- Job: passes the waist motor's drive from an offset pinion to the hollow input sleeve of a reducer, while a fixed cable tube of Ø49.9 runs through its middle.
- Datum: the sleeve's end face, z = 0, on the common axis.
- Sleeve: flange Ø110, pilot Ø70 standing 3 high, six M5 threads on a 94 circle.
- Pinion: module 2, 23 teeth, 20°, 108 mm away; its teeth span z = 9 to 27.
- A ball bearing 60 × 78 × 10 steadies the free end, its inner ring from z = 30 to 40.
- The housing is Ø182 inside up to z = 30.
- Load: 47 Nm at peak, reversing, at up to 790 rpm, in grease.
- Any play shows at the arm's tool.
- Quantity: 300 a year.

Centre distance and pinion settle the teeth: 2 × 108 / 2 − 23 = 85, with a tip diameter of 174 that clears the Ø182 housing. The tooth force is 47 / 0.085 = 550 N. Over a 16 mm face that is about 550 / (16 × 2 × 0.43) = 40 MPa at the root, so strength is easy and wear decides. Hence 16MnCr5, turned, hobbed and case-hardened, then ground at the bearing seat and the pilot, where hardening would spoil the running.

The face spans z = 10 to 26, inside the pinion's 18 mm, so small axial errors cost no contact. Teeth are thinned by 0.1 mm for running play.

A 52 mm bore leaves 1 mm round the cable tube and a 4 mm wall under the bearing. A Ø64 shoulder sets the bearing at z = 30. The six M5 heads sit in 6 mm counterbores, below the gear's face.

The model, in build123d:

```python
"""Centre gear."""

import math
from collections import namedtuple
from build123d import *

def facing(normal, x_dir):
    """Planes that look one way, by the point that they pass through."""
    return lambda x=0, y=0, z=0: Plane((x, y, z), x_dir=x_dir, z_dir=normal)


top = facing((0, 0, 1), (1, 0, 0))


def polar(radius, degrees):
    return radius * math.cos(math.radians(degrees)), radius * math.sin(math.radians(degrees))


def ring(circle, count, start=0):
    return tuple(polar(circle / 2, start + 360 * k / count) for k in range(count))


Screws = namedtuple("Screws", "m length grip points standard", defaults=[((0, 0),), "ISO4762"])
Reducer = namedtuple("Reducer", "flange_d body_d rear_d output_d nose flange_from flange_to length hole floor bore case_screws output_screws")
Bearing = namedtuple("Bearing", "bore outside width")
LEAD_IN = 0.5
PRESS = 0.01
CLEARANCE = {3: 3.4, 4: 4.5, 5: 5.5, 6: 6.6, 8: 9, 10: 11}
COUNTERBORE = {3: 6.5, 4: 8, 5: 10, 6: 11, 8: 15, 10: 18}
COUNTERSINK = 2.24  # ISO 10642: head to thread
CENTRE = ((0, 0),)
J1_REDUCER = Reducer(222, 182, 182, 150, 7, 30, 52, 68, 72, 18, 52, Screws(8, 40, 22, ring(204, 8)), Screws(10, 40, 24, ring(118, 8, 22.5)))
J1_SLEEVE = (110, 80, 70, 3)  # input flange: diameter, top, pilot and its height
GEAR_BEARING, SHAFT_BEARING, IDLE_BEARING = Bearing(60, 78, 10), Bearing(35, 47, 7), Bearing(55, 72, 9)
MODULE = 2
GEAR_TEETH = 85
BACKLASH = 0.1
GEAR_FACE, GEAR_SHOULDER = (10, 26), 30
GEAR_SCREWS = Screws(5, 30, 20, ring(94, 6))


def outline(corners):
    """A face in XY from corners (x, y) or (x, y, radius); radii shrink where a side is too short for them."""
    points = [Vector(c[0], c[1]) for c in corners]
    count = len(points)
    sides = [points[(k + 1) % count] - points[k] for k in range(count)]
    ways = [side.normalized() for side in sides]
    halves = [math.acos(max(-1, min(1, ways[k - 1].dot(ways[k])))) / 2 for k in range(count)]
    wanted = [(c[2] if len(c) > 2 else 0) * math.tan(h) for c, h in zip(corners, halves)]
    room = [min(1, side.length / max(wanted[k] + wanted[(k + 1) % count], 1e-9)) for k, side in enumerate(sides)]
    cuts = [wanted[k] * min(room[k - 1], room[k]) for k in range(count)]
    edges = []
    for k, point in enumerate(points):
        start, end = point + ways[k] * cuts[k], points[(k + 1) % count] - ways[k] * cuts[(k + 1) % count]
        if cuts[k] > 1e-6:
            middle = point + (ways[k] - ways[k - 1]).normalized() * cuts[k] * math.tan(halves[k] / 2)
            edges.append(Edge.make_three_point_arc(point - ways[k - 1] * cuts[k], middle, start))
        if (end - start).length > 1e-6:
            edges.append(Edge.make_line(start, end))
    face = Face(Wire(edges))
    return face if face.normal_at().Z > 0 else -face


def revolved(profile, plane=Plane.XY):
    """A solid of revolution about the plane's normal, from corners (radius, height)."""
    return plane.location * Solid.revolve(Plane.XZ * outline(profile), 360, Axis.Z)


def turned(profile, plane=Plane.XY, mode=Mode.ADD):
    revolve(plane.location * (Plane.XZ * outline(profile)), Axis(plane.origin, plane.z_dir), mode=mode)


def at(plane, point, height=0):
    """The plane, moved to a point on it and along its normal."""
    return Plane(plane.from_local_coords((*point, height)), x_dir=plane.x_dir, z_dir=plane.z_dir)


def sunk(plane, profile, points=CENTRE):
    add([revolved(profile, at(plane, point)) for point in points], mode=Mode.SUBTRACT)


def cleared(plane, screws, above=0):
    """Holes for the screws, from the face that their heads bear on; counterbored so far above it."""
    r, seat = CLEARANCE[screws.m] / 2, COUNTERBORE[screws.m] / 2
    if screws.standard == "ISO10642":
        sink = COUNTERSINK * screws.m / 2
        head = [(0, 0), (sink, 0), (r, r - sink)]
    else:
        head = [(0, above), (seat, above), (seat, 0), (r, 0)] if above else [(0, 0), (r, 0)]
    sunk(plane, [*head, (r, -screws.grip), (0, -screws.grip)], screws.points)


def chamfered(*corners):
    """A turned profile; a third value on a corner is its chamfer."""
    profile = []
    for before, corner, after in zip(corners[-1:] + corners[:-1], corners, corners[1:] + corners[:1]):
        point = Vector(*corner[:2])
        ends = [point + (Vector(*other[:2]) - point).normalized() * corner[2] for other in (before, after)] if len(corner) > 2 else [point]
        profile += [(round(p.X, 3), round(p.Y, 3)) for p in ends]
    return profile


C = LEAD_IN
GEAR_SEAT_R, SHAFT_SEAT_R, IDLE_SEAT_R = ((bearing.bore + PRESS) / 2 for bearing in (GEAR_BEARING, SHAFT_BEARING, IDLE_BEARING))
GEAR_TOP = GEAR_SHOULDER + GEAR_BEARING.width
GEAR_TIP_R = MODULE * (GEAR_TEETH + 2) / 2
GEAR_PROFILE = chamfered((J1_REDUCER.bore / 2, J1_SLEEVE[3] + C), (J1_SLEEVE[2] / 2, J1_SLEEVE[3] + C), (J1_SLEEVE[2] / 2, 0, C), (J1_SLEEVE[0] / 2, 0, C), (J1_SLEEVE[0] / 2, GEAR_FACE[0]),
                         (GEAR_TIP_R, GEAR_FACE[0]), (GEAR_TIP_R, GEAR_FACE[1]), (GEAR_BEARING.bore / 2 + 2, GEAR_FACE[1]), (GEAR_BEARING.bore / 2 + 2, GEAR_SHOULDER),
                         (GEAR_SEAT_R, GEAR_SHOULDER), (GEAR_SEAT_R, GEAR_TOP, C), (J1_REDUCER.bore / 2, GEAR_TOP, C))


def involute_gear(teeth):
    """The face of a 20 degree spur gear, with a tooth on +x."""
    pitch_r, pressure = MODULE * teeth / 2, math.radians(20)
    base_r, root_r, tip_r = pitch_r * math.cos(pressure), pitch_r - 1.25 * MODULE, pitch_r + MODULE
    start_r = max(base_r, root_r)

    def half_tooth(r):
        roll = math.acos(base_r / r)
        return math.degrees((math.pi * MODULE / 2 - BACKLASH) / (2 * pitch_r) + math.tan(pressure) - pressure - math.tan(roll) + roll)

    radii = [start_r + (tip_r - start_r) * k / 4 for k in range(5)]
    root, edges = half_tooth(start_r), []
    for middle in (360 * k / teeth for k in range(teeth)):
        for side in (-1, 1):
            edges.append(Edge.make_spline([Vector(polar(r, middle + side * half_tooth(r))) for r in radii]))
            if root_r < start_r:
                edges.append(Edge.make_line(polar(root_r, middle + side * root), polar(start_r, middle + side * root)))
        edges.append(Edge.make_three_point_arc(*(polar(tip_r, middle + side * half_tooth(tip_r)) for side in (-1, 0, 1))))
        edges.append(Edge.make_three_point_arc(*(polar(root_r, middle + a) for a in (root, 180 / teeth, 360 / teeth - root))))
    return Face(Wire(edges))


with BuildPart() as gear:
    turned(GEAR_PROFILE)
    extrude(top(z=-1) * involute_gear(GEAR_TEETH), GEAR_TOP + 2, dir=(0, 0, 1), mode=Mode.INTERSECT)
    cleared(top(z=GEAR_SCREWS.grip), GEAR_SCREWS, GEAR_FACE[1] - GEAR_SCREWS.grip)

result = gear.part
```
